An electrician switches a breaker with this handle, 4,000 a year, and may force it with 220 N when locked. From its grip's centre at OFF and the cover's face (x right, z up, y back), it is screwed to a steel slide at y 20 by 4.2 mm tapping screws from behind at x 0, z -28 and 36, and moves 28 mm up and 2.5 down; it passes a window in the 2 mm cover, 58.6 wide from z -18 to 41.5, which must stay covered. Two padlock ears, 50 mm apart, reach forward to y -26 with 10 mm holes at y -17.5, z 25.5, which must be free at OFF but too narrow for a 9.5 mm shackle when a welded contact stops the handle 15 mm up; a door hook at y 12 to 14 follows the handle's 6 mm round at x 40.5, z 48.5, and turns in a 9 mm bush in the cover at x 42.5, z 35.5, which the handle must clear. Two plastic caps, 32.6 x 15.6 x 3 mm, are welded into the grip's ends.

Grip, window shutter and cam pin move together, so one moulding in PA6-GF30 does all three jobs.

The shutter is a flat flag, 62 mm wide and 93 high, 0.3 mm behind the cover. It overlaps the window by 4.5 mm at the top when off and by 1 mm at the bottom when on.

The stem is 44 x 24 mm. At OFF its top lies about 9 mm below the padlock holes. With a welded contact it has risen 15 mm and leaves about 4 mm of them open, too little for the shackle. The grip, 48 x 35 x 18 mm, stands 2 mm ahead of the ears.

Solid sections this thick would sink and cool slowly, so the grip is cored from both ends and the stem from behind, with 2.5 mm walls. Two bosses, 8.4 mm across and 15.2 long, reach the slide. Their strength and the flag's at 220 N are to be tested.

The model, in CadQuery:

```python
"""Handle."""

from math import cos, radians, sin, tan
import cadquery as cq

T = 2
DRAFT = 0.5
ROOT_FILLET = 0.7
SLOPE = tan(radians(DRAFT))
HANDLE_X = -7
HANDLE_Z = 52.5
GRIP_W = 48
GRIP = (18, 35)
GRIP_Y = -37
GRIP_WALL = 2.5
GRIP_WEB = 1.4
CAP_SEAT = 3
STEM, STEM_CORNER, STEM_FILLET = (44, 24), 4, 1.5
FLAG_W, FLAG_Z, FLAG_Y, FLAG_T = 62, (-47, 46), T + 0.3, 2.5
HANDLE_BOSSES = (-28, 36)
HANDLE_BOSS = (8.4, 3.5)
SLIDE_Y = 20
HOOK_Y = 12
CAM_PIN_X, CAM_PIN_Z, CAM_PIN_D = 33.5, 101, 6


def swung(point, angle, about=(0, 0)):
    """A point of a piece that is turned by angle about its origin, which lies at about."""
    c, s = cos(radians(angle)), sin(radians(angle))
    return about[0] + point[0] * c - point[1] * s, about[1] + point[0] * s + point[1] * c


THROUGH = 400


def side(x=0):
    """Sketch in y and z; extrudes toward +x."""
    return cq.Workplane("YZ", origin=(x, 0, 0))


def front(y=0):
    """Sketch in x and z; extrudes toward -y."""
    return cq.Workplane("XZ", origin=(0, y, 0))


def plate(u0, u1, v0, v1, radius):
    """A piece of the flag with rounded corners."""
    return (
        front(back)
        .center((u0 + u1) / 2, (v0 + v1) / 2)
        .rect(u1 - u0, v1 - v0)
        .extrude(FLAG_T)
        .edges("|Y")
        .fillet(radius)
    )


def stem_section(inset=0):
    """The stem's outline, drafted to both sides of the middle and drawn in by inset."""
    x, z = STEM[0] / 2 - inset, STEM[1] / 2 - inset
    edge = z - x * SLOPE
    return (
        cq.Sketch()
        .polygon([(0, z), (-x, edge), (-x, -edge), (0, -z), (x, -edge), (x, edge), (0, z)])
        .vertices("<X or >X")
        .fillet(STEM_CORNER - inset)
    )


cam = (CAM_PIN_X - HANDLE_X, CAM_PIN_Z - HANDLE_Z)
back, stem_end, cam_end = FLAG_Y + FLAG_T, GRIP_Y + GRIP[0] / 2, HOOK_Y + T + 0.5

# a gusset, clear of the door hook's bush
gusset = (
    front(back)
    .polyline([(FLAG_W / 2, cam[1] - 18), (cam[0] - 1, cam[1]), (FLAG_W / 2 - 10, cam[1])])
    .close()
    .extrude(FLAG_T)
)
handle = (
    plate(-FLAG_W / 2, FLAG_W / 2, *FLAG_Z, 2)
    .union(plate(FLAG_W / 2 - 10, cam[0] + 4, cam[1] - 5, cam[1] + 4, 2))
    .union(gusset)
)

# The mould parts down the middle: flag, stem and grip fall away to both sides
parting = (
    cq.Workplane("XY")
    .polyline([
        (0, FLAG_Y),
        swung((-FLAG_W, 0), -DRAFT, (0, FLAG_Y)),
        (0, -FLAG_W),
        swung((FLAG_W, 0), DRAFT, (0, FLAG_Y)),
    ])
    .close()
    .extrude(THROUGH, both=True)
)
handle = handle.cut(parting)

stem_length = back - GRIP_Y
stem = (
    front(back)
    .placeSketch(
        stem_section(),
        stem_section(stem_length * tan(radians(1))).moved(cq.Location(cq.Vector(0, 0, stem_length))),
    )
    .loft(ruled=True)
)
stem_root = cq.selectors.BoxSelector(
    (-STEM[0] / 2 - 1, FLAG_Y - 0.3, -STEM[1] / 2 - 1),
    (STEM[0] / 2 + 1, FLAG_Y + 0.7, STEM[1] / 2 + 1),
    boundingbox=True,
)
handle = handle.union(stem).edges(stem_root).fillet(STEM_FILLET)

grip = side().center(GRIP_Y, 0).slot2D(GRIP[1], GRIP[0], 90).extrude(GRIP_W / 2, both=True, taper=DRAFT)
handle = handle.union(grip)

# The grip is cored from both ends and capped; the stem is cored from behind
grip_core = (
    side(-GRIP_W / 2)
    .center(GRIP_Y, 0)
    .slot2D(GRIP[1] - 2 * GRIP_WALL, GRIP[0] - 2 * GRIP_WALL, 90)
    .extrude((GRIP_W - GRIP_WEB) / 2, taper=DRAFT)
    .faces(">X")
    .edges()
    .fillet(ROOT_FILLET)
)
cap_seat = (
    side(-GRIP_W / 2)
    .center(GRIP_Y, 0)
    .slot2D(GRIP[1] - GRIP_WALL, GRIP[0] - GRIP_WALL, 90)
    .extrude(CAP_SEAT)
)
for tool in (grip_core, cap_seat):
    handle = handle.cut(tool).cut(tool.mirror("YZ"))

stem_core = (
    front(back)
    .placeSketch(
        cq.Sketch()
        .rect(STEM[0] - 2 * GRIP_WALL, STEM[1] - 2 * GRIP_WALL)
        .vertices()
        .fillet(STEM_CORNER - GRIP_WALL)
    )
    .extrude(back - stem_end, taper=1)
    .faces("<Y")
    .edges()
    .fillet(ROOT_FILLET)
)
handle = handle.cut(stem_core)

boss_centres = [(0, z) for z in HANDLE_BOSSES]
bosses = front(back).pushPoints(boss_centres).circle(HANDLE_BOSS[0] / 2).extrude(back - SLIDE_Y, taper=DRAFT)
# Cam pin for the door hook
cam_pin = front(back).center(*cam).circle(CAM_PIN_D / 2).extrude(back - cam_end)
handle = (
    handle.union(bosses)
    .union(cam_pin)
    .edges("%CIRCLE")
    .filter(lambda e: abs(e.Center().y - back) < 0.01 and e.radius() > 2.5)
    .fillet(ROOT_FILLET)
)

boss_holes = (
    front(SLIDE_Y)
    .pushPoints(boss_centres)
    .circle(HANDLE_BOSS[1] / 2)
    .extrude(SLIDE_Y - back + 0.3 * FLAG_T, taper=DRAFT)
)
pin_hole = front(cam_end).center(*cam).circle(GRIP_WALL / 2).extrude(cam_end - back, taper=DRAFT)
handle = handle.cut(boss_holes).cut(pin_hole)

result = handle
```
